Plastic chips fall through the screens in a shredder's door and must be gathered into a narrower outlet over a box. This is the right-hand wall of that chute; it hangs on the door and swings with it.

Positions are from the door's middle and the rotor's axis.
- Top: the door's end plate has its inner face 653 to the right. It offers two M8 threads, 270 and 60 in front of the axis, 235 below it.
- Bottom: the outlet's edge is 535 to the right and 445 below.
- Front: a flat wall, its rear face 309 in front.
- Rear: a wall that stands 18 in front down to 253 below, and then slopes to 155 in front at the outlet.
- The front and rear walls, 14 kg together, hang only on this wall and its left-hand twin.
- 1.3 t of chips an hour pass the chute. None may lie on the wall, since colours change twice a shift.
- The box is carried elsewhere.

40 a year.

The wall has to bring the chips 118 inward over a drop of 192 and leave nothing lying on it. That slope is 58° from level: chips would stay put only if their friction coefficient were above tan 58° = 1.6.

It weighs 1.4 kg and carries half of the front and rear walls, 7 kg more, besides passing chips, about 0.4 kg a second. That is some 80 N, or 0.1 MPa across the flange, so 3 mm S235 is enough. The blank is cut by laser and folded once, by 32°, where the slope meets the door's end plate. Above the fold a flange 30 high lies flat against that plate. Its two 9 mm holes fit the M8 threads and leave some play for hanging the chute.

The wall is 291 deep at the flange and 154 at the outlet, because its rear edge follows the sloping rear wall. Front and rear edges are plain and are welded to their neighbours. Only the flange's upper edge, 3 wide, and the two screw heads leave ledges. Bare, these hold chips along all 291 of the flange, and miss the need that none may lie on the wall. So once the chute hangs, polyurethane sealant fills the ledges to a slope of about 60° up to the end plate: 5 high above the edge, and 13 above the heads, which stand 4.4 out and have their sockets filled too. Chips would stay put there only if their friction coefficient were above 5/3 = 1.7, and on cured sealant, a rubber, it is about 1. To take the chute down, the sealant is cut away from the heads and cut through along the flange's upper edge, where it holds to the end plate, and it is laid anew when the chute hangs again.

The part in OpenSCAD (millimetres):

```openscad
// Chute side.

$fn = 96;

HALF = 675; // half the chamber's width
CLEAR_8 = 9;
BEND = 1.5; // inner bend radius, in thicknesses
DOOR_X = HALF - 2;
DOOR_END_T = 20;
DOOR_T = 8;
DOOR_IN = DOOR_X - DOOR_END_T;
DOOR_FRONT = -320;
DOOR_FOOT = -247;
CHUTE_T = 3;
CHUTE_Z = -445;
OUTLET_X = 535;
CHUTE_BACKS = [-155, -18]; // at the outlet, at the bend and above
CHUTE_FRONT = DOOR_FRONT + DOOR_T + CHUTE_T;
CHUTE_SIDE = [[OUTLET_X, CHUTE_Z], [DOOR_IN, DOOR_FOOT - 6], [DOOR_IN, DOOR_FOOT + 24]];
CHUTE_HOLES = [for (y = [-270, -60]) [y, DOOR_FOOT + 12]]; // once hung, sealant slopes off the screw heads and the flange's upper edge

eps = 0.01;
over = 1;

// The slope, and its bend into the upright flange
run = CHUTE_SIDE[1] - CHUTE_SIDE[0];
slope = norm(run);
turn = atan2(run[0], run[1]);
inner = BEND * CHUTE_T;
outer = inner + CHUTE_T;
setback = outer * tan(turn / 2);
centre = CHUTE_SIDE[1] + [-outer, setback];
flat = slope - setback;

// Back edge of the slope, at a distance s up from the outlet
function back(s) = CHUTE_BACKS[0] + (CHUTE_BACKS[1] - CHUTE_BACKS[0]) * s / slope;

function arc(r, from, to, n = 24) =
    [for (i = [0:n]) let (a = from + (to - from) * i / n) centre + r * [cos(a), sin(a)]];

// Extrudes an XZ profile between two values of y
module along_y(front, rear) {
    translate([0, rear, 0])
        rotate([90, 0, 0])
            linear_extrude(rear - front)
                children();
}

module sheet() {
    along_y(CHUTE_FRONT, CHUTE_BACKS[1])
        polygon(concat(
            [CHUTE_SIDE[0]],
            arc(outer, -turn, 0),
            [CHUTE_SIDE[2], CHUTE_SIDE[2] - [CHUTE_T, 0]],
            arc(inner, 0, -turn),
            [CHUTE_SIDE[0] + CHUTE_T * [-cos(turn), sin(turn)]]
        ));
}

// Slanted back edge of the slope, square to the sheet
module slope_cut() {
    rear = CHUTE_BACKS[1] + over;
    translate([OUTLET_X, 0, CHUTE_Z])
        rotate([0, turn - 90, 0])
            translate([0, 0, -over])
                linear_extrude(CHUTE_T + 2 * over)
                    polygon([
                        [-over, back(-over)],
                        [flat, back(flat)],
                        [flat + eps, back(flat)],
                        [flat + eps, rear],
                        [-over, rear]
                    ]);
}

// The bend ends level with the top of the slope's back edge
module bend_cut() {
    reach = 2 * outer;
    along_y(back(flat), CHUTE_BACKS[1] + over)
        polygon([
            centre,
            centre + reach * [cos(turn), -sin(turn)],
            centre + [reach, 0]
        ]);
}

difference() {
    sheet();
    slope_cut();
    bend_cut();
    for (hole = CHUTE_HOLES)
        translate([DOOR_IN - CHUTE_T - over, hole[0], hole[1]])
            rotate([0, 90, 0])
                cylinder(d = CLEAR_8, h = CHUTE_T + 2 * over);
}
```
